- A cast-iron pump housing has a water room with a window on top. This part shuts the window and comes off when the room is descaled.
- Datum: the window's middle. The window measures 38 mm along the pump and 72 mm across it.
- Machined seat round it: 86 mm along, 96 mm across.
- Four M8 threads, 17 mm deep, at 31 mm along and 36 mm across from the middle.
- A flat rubber gasket as large as the seat lies between, 2 mm thick free and 1.6 mm squeezed.
- Cooling water at up to 7 bar underneath; plant air with solvent vapour above.
- Yearly need: 50.

Water at 7 bar pushes the cover up. Even if it reached the screw lines, the force would be 0.7 MPa x 62 x 72 mm = 3.1 kN, or 0.8 kN per M8 screw.

A 10 mm plate is ample. Taken as a strip that spans the longer way between the screws, 72 mm, it sees 0.75 x 0.7 x (72 / 9.4)² = 31 MPa, with 9.4 mm left under the shallow panel line on its top. The countersinks also need the thickness: they go 4.5 mm down to the 9 mm holes and leave 5.5 mm of metal under the heads.

The room below is iron, so plain S235 serves in the same water, and only the outside is painted. The outline, 86 x 96 mm, matches the seat, so the gasket is pressed over its whole width. It is laser-cut from plate, then drilled, countersunk and chamfered in a vise, where a 3 mm cutter also mills the panel line, 0.6 mm deep. The 1.5 mm chamfer round the top takes off the sharp rim.

The part in build123d (millimetres):

```python
"""Plate cover."""

from collections import namedtuple
from build123d import *

UP = (0, 0, 1)
DOWN = (0, 0, -1)
FAR = (0, 1, 0)
REAR = (1, 0, 0)
CUT = Mode.SUBTRACT
NPT_14, NPT_12, NPT_34 = 13.7, 21.3, 26.7  # ASME B1.20.1: 1/4, 1/2 and 3/4 in
R_14, R_12, R_114 = 13.16, 20.96, 41.91  # ISO 7-1, R in Rp: 1/4, 1/2 and 1 1/4 in
FILLER_THREAD = 30  # M30 x 1.5
UNC_12 = 12.7  # 1/2-13 UNC
PITCH = {4: 0.7, 5: 0.8, 6: 1, 8: 1.25, 10: 1.5, 12: 1.75, 14: 2, 16: 2, UNC_12: 1.954,
         NPT_14: 1.411, NPT_12: 1.814, NPT_34: 1.814, R_14: 1.337, R_12: 1.814, R_114: 2.309, FILLER_THREAD: 1.5}
TAP_DRILL = {R_14: 11.5, R_12: 18.75, R_114: 39.5}
DRILL_POINT = 0.3  # its height in diameters
CLEAR = {4: 4.5, 5: 5.5, 6: 6.6, 8: 9, 10: 11, 12: 13.5, UNC_12: 13.5, 14: 15.5, 16: 17.5}
SUNK_HEAD = {8: (17.92, 5)}  # head, key
DOWEL_SLOT_L = 14  # overall length of a slotted hole; this cover has none
Cover = namedtuple("Cover", "x length width thick screws window panels", defaults=[()])
PLATE_COVER = Cover(944, 86, 96, 10, 2, (38, 72), ((44, 52),))
COVER_RIM, COVER_EDGE = 24, 1.5
PANEL_LINE_W, PANEL_LINE_DEEP, PANEL_CORNER, PANEL_EDGE = 3, 0.6, 4, 0.3


def at(origin, way=UP, turn=0):
    """A place whose z points along way, turned about it."""
    across = FAR if abs(way[0]) > 0.5 else REAR
    return Plane(origin, x_dir=across, z_dir=way).location * Rot(0, 0, turn)


def rounds(places, way, d, length, mode=Mode.ADD):
    with Locations(*[at(place, way) for place in places]):
        Cylinder(d / 2, length, align=(Align.CENTER, Align.CENTER, Align.MIN), mode=mode)


def drill(places, way, d, depth):
    rounds(places, way, d, depth, CUT)


def plain_hole(d, depth):
    return Solid.make_cylinder(d / 2, depth)


def tapped_hole(d, depth, drilled=None):
    return plain_hole(d, depth).fuse(plain_hole(core_size(d), core_depth(d, depth, drilled)))


def pointed_hole(d, depth):
    return plain_hole(d, depth).fuse(Solid.make_cone(d / 2, 0, DRILL_POINT * d, Plane.XY.offset(depth)))


def slotted_hole(width, depth):
    return Solid.extrude(slot(DOWEL_SLOT_L, width).face(), (0, 0, depth))


def hole_mouth(d, size):
    return Solid.make_cone(d / 2 + size, d / 2, size)


def cut_holes(table):
    """A hole table, cut as one feature; each row gives places, way, diameter and depth."""
    forms = {"tapped": tapped_hole, "pointed": pointed_hole, "slotted": slotted_hole, "led in": hole_mouth}
    add([at(place, way) * forms.get(kind, plain_hole)(*sizes) for kind, rows in table.items() for places, way, *sizes in rows for place in places], mode=CUT)


def core_size(d):
    return TAP_DRILL.get(d, d - PITCH[d])


def core_depth(d, tapped, drilled=None):
    """The core hole runs on for three pitches unless its depth is given."""
    return drilled or tapped + 3 * PITCH[d]


def lead_in(places, way, d, size):
    """A chamfer of 45 degrees at the mouths of holes."""
    cut_holes({"led in": [(places, way, d, size)]})


def countersink(places, way, d):
    lead_in(places, way, d, (SUNK_HEAD[d][0] - d) / 2)


def pad(length, width, radius):
    with BuildSketch() as sketch:
        RectangleRounded(length, width, radius)
    return sketch.sketch


def slot(length, width):
    with BuildSketch() as sketch:
        SlotOverall(length, width)
    return sketch.sketch


def edges_at(part, axis, value):
    """The edges that lie in one plane across an axis (0, 1 or 2)."""
    return ShapeList(e for e in part.edges() if all(abs(tuple(e @ t)[axis] - value) < 1e-4 for t in (0, 0.3, 0.7)))


def on_level(z, places):
    return [(x, y, z) for x, y in places]


def cover_screws(cover):
    last = cover.screws - 1
    return [((i / last - 0.5) * (cover.length - COVER_RIM), (j / last - 0.5) * (cover.width - COVER_RIM))
            for i in range(cover.screws) for j in range(cover.screws) if {i, j} & {0, last}]


cover = PLATE_COVER

with BuildPart() as plate:
    extrude(pad(cover.length, cover.width, 6), cover.thick)
    chamfer(edges_at(plate, 2, cover.thick), COVER_EDGE)
    drill(on_level(0, cover_screws(cover)), UP, CLEAR[8], cover.thick)
    countersink(on_level(cover.thick, cover_screws(cover)), DOWN, 8)
    for panel in cover.panels:
        with BuildSketch(Plane.XY.offset(cover.thick)):
            for more, mode in ((PANEL_LINE_W, Mode.ADD), (-PANEL_LINE_W, CUT)):
                RectangleRounded(panel[0] + more, panel[1] + more, PANEL_CORNER + more / 2, mode=mode)
        extrude(amount=-PANEL_LINE_DEEP, mode=CUT)
        chamfer(plate.edges(Select.LAST).group_by(Axis.Z)[-1], PANEL_EDGE)

result = plate.part
```
